At the rear of an outdoor drone a service socket must stay shut against spray, yet open with a fingernail in the dark, and its cover must not get lost. With heights from the feet and x from the body axis, the opening runs from 58.6 to 68 mm, is 9 mm wide at its top, and goes through a 1.2 mm wall whose outer face is near x −38; behind it the socket's mouth, 6.4 × 2.8 mm and 2.8 mm deep, faces out at x −33.5, centred at 61.8 mm. A circuit board lies over the socket with its top at 65.6 mm, and the space above it is free up to 68 mm and inward to x −30.5; we need 20,000 a year.

The cover has to squeeze into two openings and bend aside, so it is silicone, pressed in a two-part mould that parts on its middle plane.

The outer plate is 1.9 mm thick and 0.25 mm wider than the opening, so it grips the edges, over about 1 mm of the wall. Its outer face has no recess there: one 0.8 mm deep would leave only about 0.2 mm of the wall to grip, which is too little against spray. Behind the plate a plug of 6.7 × 3.1 mm enters the socket by 2.3 mm, with 0.15 mm of squeeze on each side, and makes a second barrier at the contacts.

A lip 5 mm wide stands 1.6 mm off the plate, with a groove behind it for the nail.

The tether, 2 × 1 mm, runs in over the board to a cross head 14 mm wide, 2.5 mm more than the 9 mm opening on each side. Silicone alone doesn't hold there: with a modulus of 2.5 MPa, a head of 10.2 mm would bend through at about 0.1 N, where the tether takes some 2 N to stretch, and the cover would get lost. So a stainless spring wire of 0.6 × 13 mm is pushed into a 0.5 mm bore along the head, which a pin in the mould leaves. The wire reaches 2 mm behind the wall on each side, and at 2 N it bends over the opening by only 2 × 9³ / (48 × 190,000 × 0.0064) = 0.025 mm. So stiff a head is laid in from above, before the upper shell closes the opening at 68 mm. It has about 4 mm to go before it meets the wall, which is enough for the plug to leave the socket first; the tether then stretches while the cover is bent aside.

CAD program (CadQuery, mm):

```python
"""Port cover."""

import math
import cadquery as cq

DRAFT = 1
SEAM = 68
PORT_W, PORT_LOW = 9, 58.6
POWER_Z = 64


def lean(height, angle=DRAFT):
    """How far a drafted wall moves over that height."""
    return abs(height) * math.tan(math.radians(angle))


wide = (PORT_W + 0.25) / 2
slim = wide - lean(PORT_LOW - SEAM)
cover = (
    cq.Workplane("YZ", origin=(-37.5, 0, 0))
    .polyline([(wide, SEAM), (slim, PORT_LOW), (-slim, PORT_LOW), (-wide, SEAM)])
    .close()
    .extrude(1.9)
    .edges("|X")
    .edges("<Z")
    .fillet(0.8)
)

plug = cq.Workplane(origin=(-35.6, 0, POWER_Z - 2.2)).box(4.4, 6.7, 3.1, centered=(False, True, True))  # plugs the socket's mouth

lip = (
    cq.Workplane("XZ")
    .polyline([
        (-37.5, PORT_LOW + 2),
        (-38.3, PORT_LOW + 2),
        (-38.3, PORT_LOW + 1.1),
        (-39.1, PORT_LOW + 1.1),
        (-39.1, PORT_LOW + 3.1),
        (-37.5, PORT_LOW + 3.1),
    ])
    .close()
    .extrude(2.5, both=True)  # a nail hooks behind it
    .edges("|Y")
    .edges("<X")
    .edges(">Z")
    .fillet(0.6)
)

# tether, whose head is wider than the port
tether = cq.Workplane(origin=(-33.9, 0, SEAM - 1.15)).box(3.4, 2, 1)
head = cq.Workplane(origin=(-31.6, 0, SEAM - 1.15)).box(1.2, PORT_W + 5, 1.6)

# for a spring wire 0.6 x 13, which keeps the head straight
bore = cq.Workplane("XZ", origin=(-31.6, 0, SEAM - 1.15)).circle(0.25).extrude((PORT_W + 6) / 2, both=True)

result = cover.union(plug).union(lip).union(tether).union(head).cut(bore)
```
